- Shuts the warm end of a refrigerator's hollow displacer and joins it to the drive rod. 600 a year.
- Datum: displacer rim, z up.
- Displacer: bore 48.5 mm down to z -11, then a 1.5 mm cone to 47 mm. M3 screws enter radially at z -5.5, at 30, 150 and 270 degrees. No helium may slip out by their holes.
- Piston seal: z 0 to 3.5, for a 57 mm cylinder, over an O-ring 50.5 x 2.62.
- Rod: 7.98 mm, end at z -26.5, with a 3 mm cross pin at z -22.
- Regenerator plate: upper face at z -26.5, to be held down at its centre, inside 20 mm diameter.
- Cylinder head: z 7 at the top of the stroke.
- Load: 400 N each way at 72 strokes a minute; about 1.2 g/s of helium passes through.

This end stays near room temperature, so metal is allowed. Aluminium 6061 is light and takes threads. All main features are round, so it is turned from bar in one piece, then drilled.

- A 16 mm hub reaches z -26.5, where it holds the regenerator plate down. The rod enters its 8.02 mm bore. The pin bears on 3 x 8 mm of hub: 400 / 24 = 17 MPa.
- A 48.4 mm spigot, 11 long, fits the displacer and has three M3 threads.
- Below it, in the 47 mm bore, a groove takes an O-ring of 44.2 x 1.78, squeezed 21%. It shuts off the path to the screw holes.
- The seal's O-ring sits on a 50.5 mm diameter, under a rim 56.4 across and 2.5 thick. The rim ends at z 6, 1 mm short of the cylinder head.
- Six 4 mm holes on a 27 mm circle let the gas through: 75 mm², or about 5 m/s at 2 MPa.

CAD program (OpenSCAD, mm):

```openscad
// Displacer cap. Here z 0 is the hub's lower end, 26.5 below the displacer rim; z points up.
// The O-ring on its nose keeps gas from passing round the piston seal by the screw holes.

$fn = 96;

M3 = [3, 0.5];          // diameter, pitch
CAP_TAP = 7.5;
SLIP = 0.1;
PIN_FIT = 0.02;
EDGE = 0.5;
O031 = 44.2;            // O-ring bores
O136 = 50.5;
ROOM = 2.4;             // groove width for a 1.78 O-ring
BORE_1 = 57;
Z_WARM = 353;
Z_FLOOR_1 = 206;
THROW = 12.5;
END_GAP = 1;
RUN_GAP = 0.3;
Z_CAP = Z_WARM - END_GAP - THROW;
Z_LARGE = Z_FLOOR_1 + END_GAP + THROW;
CAP_T = 2.5;
SEAL_W = 3.5;
CAP_SPIGOT = 11;
CAP_HUB = [16, 9];      // diameter, length
CAP_PCD = 27;
MATRIX_1 = 47;
GAS_D = 4;
CAP_SOCKET = 48.5;
CAP_BAND = 6.5;
PIN_D = 3;
LARGE_L = Z_CAP - CAP_T - SEAL_W - Z_LARGE;
Z_HUB = Z_LARGE + LARGE_L - CAP_SPIGOT - CAP_BAND - CAP_HUB[1];
CAP_SCREW_ANGLES = [30, 150, 270];
BUSHING_BORE = 8.02;

CAP_H = Z_CAP - Z_HUB;
CAP_SCREW_UP = CAP_HUB[1] + CAP_BAND + CAP_SPIGOT / 2;

land = [MATRIX_1 - SLIP, (CAP_BAND - ROOM) / 2];
eps = 0.01;

// Outer points of the steps, from z up, closed on the axis.
function outline(steps, z = 0, i = 0) =
    i == len(steps) ? [[0, z]] :
    let (s = steps[i], n = len(s), end = z + s[n - 1])
    concat([[s[0] / 2, z], [s[n - 2] / 2, end]], outline(steps, end, i + 1));

// Round steps along +z, each [diameter, length] or a cone [diameter, end diameter, length].
module turned(steps) {
    rotate_extrude()
        polygon(concat([[0, 0]], outline(steps)));
}

// A step that starts with a chamfer.
function led_in(d, length, edge = EDGE) =
    [[d - 2 * edge, d, edge], [d, length - edge]];

// A tapped hole down from z = 0: the thread, and the core hole three pitches deeper.
module tapped(thread, depth) {
    d = thread[0];
    pitch = thread[1];
    core = depth + 3 * pitch;
    translate([0, 0, -depth])
        cylinder(d = d, h = depth + eps);
    translate([0, 0, -core])
        cylinder(d = d - pitch, h = core + eps);
}

difference() {
    turned(concat(
        [CAP_HUB, land, [O031, ROOM], land],
        led_in(CAP_SOCKET - SLIP, CAP_SPIGOT),
        [[O136, SEAL_W], [BORE_1 - 2 * RUN_GAP, CAP_T]]
    ));

    // Rod bore
    translate([0, 0, -eps])
        cylinder(d = BUSHING_BORE, h = CAP_H + 2 * eps);

    // Gas ports
    for (k = [0 : 5])
        rotate([0, 0, 60 * k])
            translate([CAP_PCD / 2, 0, -eps])
                cylinder(d = GAS_D, h = CAP_H + 2 * eps);

    // Pin hole across the hub
    translate([0, 0, CAP_HUB[1] / 2])
        rotate([90, 0, 0])
            cylinder(d = PIN_D - PIN_FIT, h = CAP_HUB[0] + 2 * eps, center = true);

    // Radial screw holes
    for (angle = CAP_SCREW_ANGLES)
        rotate([0, 0, angle])
            translate([CAP_SOCKET / 2, 0, CAP_SCREW_UP])
                rotate([0, 90, 0])
                    tapped(M3, CAP_TAP);
}
```
